Position lamps on the front corners of an indoor tractor each need a clear cover over their LED board.

- Job: let turquoise light out, keep splashes from floor cleaning off the board, and survive knocks from carts.
- Datum: the flat floor of a recess in the vehicle's skin, 54 × 209 mm with round ends.
- The board lies on that floor: 26 × 160 mm, 1.6 mm thick.
- A foam ring 1.5 mm thick, 51 × 203 mm outside with a 28 × 162 mm window, surrounds it and seals when pressed to 1 mm.
- Fixing comes from behind only: two 2.9 × 13 mm tapping screws on the long axis, 72 mm either side of the middle. They pass 4 mm of skin and the board.
- Needed: 300 a year.

The cover has to be transparent, tough and threaded from behind, so I mould it in tinted polycarbonate with its screw bosses in one piece. Forming it from sheet would leave the bosses to be glued on.

It is a round-ended shell of 50 × 205 mm with 3 mm walls. Two 6.5 mm bosses stand on the board, and their length holds the rim 1 mm above the recess floor. Tightening the screws therefore clamps the board and squeezes the foam by exactly a third. The screws bite 7.4 mm, and their holes end 5.5 mm below the outer face, so nothing breaks through.

The rim overhangs the foam by 1 mm at each tip, which leaves room for the gate's stub. Sides lean 1.2° for the mould. The front edge has a 6 mm radius outside and 3 mm inside, so the wall stays even.

CAD program (build123d, mm):

```python
"""Lens."""

import math
from typing import NamedTuple
from build123d import *

UP = (0, 0, 1)
DOWN = (0, 0, -1)
LEFT = (1, 0, 0)
REAR = (0, 1, 0)
FRONT = (0, -1, 0)
CUT = Mode.SUBTRACT
WASHER = (6.4, 12, 1.6)
TAPPING = "TAPPING"


def sin(degrees):
    return math.sin(math.radians(degrees))


def tan(degrees):
    return math.tan(math.radians(degrees))


def at(x=0, y=0, z=0, way=UP, across=None):
    """A place whose z points along way."""
    return Plane(origin=(x, y, z), z_dir=way, x_dir=across or (REAR if abs(way[0]) == 1 else LEFT if way[0] == 0 else None)).location


def level(points, z=0, way=UP):
    return [at(x, y, z, way) for x, y in points]


class Screws(NamedTuple):
    """A set of like screws. Each place lies under a head; frames repeats the set in the tractor."""
    name: str
    kind: str
    m: float
    length: float
    grip: float
    places: list
    frames: list = [Location()]

    def within(self, *frames):
        return self._replace(places=[f * p for f in frames for p in self.places], frames=[Location()])

    @property
    def under_washers(self):
        """The same holes, from the faces that the washers lie on."""
        return self._replace(places=[p * Pos(0, 0, -WASHER[2]) for p in self.places], grip=self.grip - WASHER[2])

    @property
    def fitted(self):
        return self.within(*self.frames)


COVER_T = 4
SHELL_T = 3
DRAFT = 1.2
LENS_W = 50
LENS_H = 205
LENS_T = 16
LENS_RIM = 1
BOARD_T = 1.6
LAMP_AT = (357, -117, 720)
LAMP_TURN = 40
LAMP_LEAN = 2
LAMPS = [Pos(side * LAMP_AT[0], *LAMP_AT[1:]) * Rot(0, 0, side * LAMP_TURN) * Rot(-LAMP_LEAN, 0, 0) * at(way=FRONT) for side in (1, -1)]
LAMP_SCREWS = Screws("Lamp screw", TAPPING, 2.9, 13, COVER_T + BOARD_T, level([(0, -72), (0, 72)], -COVER_T, DOWN), LAMPS)


def bends_of(points, closed):
    """For each corner (u, v) or (u, v, radius): where its arc starts, its middle, and where it ends."""
    out = []
    for k, p in enumerate(points):
        here = Vector(*p[:2])
        if len(p) < 3 or not closed and k in (0, len(points) - 1):
            out.append((here, None, here))
            continue
        a, b = [(Vector(*q[:2]) - here).normalized() for q in (points[k - 1], points[(k + 1) % len(points)])]
        half = a.get_angle(b) / 2
        out.append((here + a * p[2] / tan(half), here + (a + b).normalized() * p[2] * (1 / sin(half) - 1), here + b * p[2] / tan(half)))
    return out


def line_of(points, closed=True):
    corners = bends_of(points, closed)
    with BuildLine(mode=Mode.PRIVATE) as line:
        for k, (start, middle, end) in enumerate(corners):
            if middle is not None:
                ThreePointArc(start, middle, end)
            if closed or k < len(corners) - 1:
                Line(end, corners[(k + 1) % len(corners)][0])
    return line.wire()


def face_of(points):
    face = Face(line_of(points))
    return face if face.normal_at().Z > 0 else -face


def post(places, d, z0, z1, mode=Mode.ADD):
    with Locations(*[p * Pos(0, 0, (z0 + z1) / 2) for p in places]):
        Cylinder(d / 2, abs(z1 - z0), mode=mode)


def bore(places, d, z0, z1):
    post(places, d, z0, z1, CUT)


HERE = [Location()]


def drafted(places, d, z0, z1, mode=Mode.ADD):
    """A moulded boss or counterbore: d at z0, and wider toward z1."""
    turned([(0, z0), (d, z0), (d + 2 * abs(z1 - z0) * tan(DRAFT), z1), (0, z1)], places, mode)


def chamfered(profile):
    """A closed profile of (diameter, z) or (diameter, z, chamfer), as points (radius, z)."""
    points, out = [Vector(p[0] / 2, p[1]) for p in profile], []
    for k, p in enumerate(profile):
        near = (points[k - 1], points[(k + 1) % len(points)]) if len(p) > 2 else ()
        out += [points[k] + (q - points[k]).normalized() * p[2] for q in near] or [points[k]]
    return [(p.X, p.Y) for p in out]


def turned(profile, places=HERE, mode=Mode.ADD):
    for place in places:
        revolve(place * Plane.XZ.location * face_of(chamfered(profile)), Axis(place), mode=mode)


def pilot(screws, depth=0):
    """Holes in plastic for screws that form their own thread."""
    bore(screws.places, round(0.8 * screws.m, 1), -screws.grip, -(depth or screws.length + 1.5))


with BuildPart() as part:
    for wall, mode in ((0, Mode.ADD), (SHELL_T, CUT)):
        with BuildSketch(Plane.XY.offset(LENS_RIM)):
            SlotOverall(LENS_H - 2 * wall, LENS_W - 2 * wall, rotation=90)
        extrude(amount=LENS_T - LENS_RIM - wall, taper=DRAFT, mode=mode)
        fillet(part.edges().filter_by_position(Axis.Z, LENS_T - wall - 0.1, LENS_T - wall + 0.1), 6 - wall)
    drafted(LAMP_SCREWS.places, 6.5, -LAMP_SCREWS.grip, -COVER_T - LENS_T + 2)
    pilot(LAMP_SCREWS)

result = part.part
```
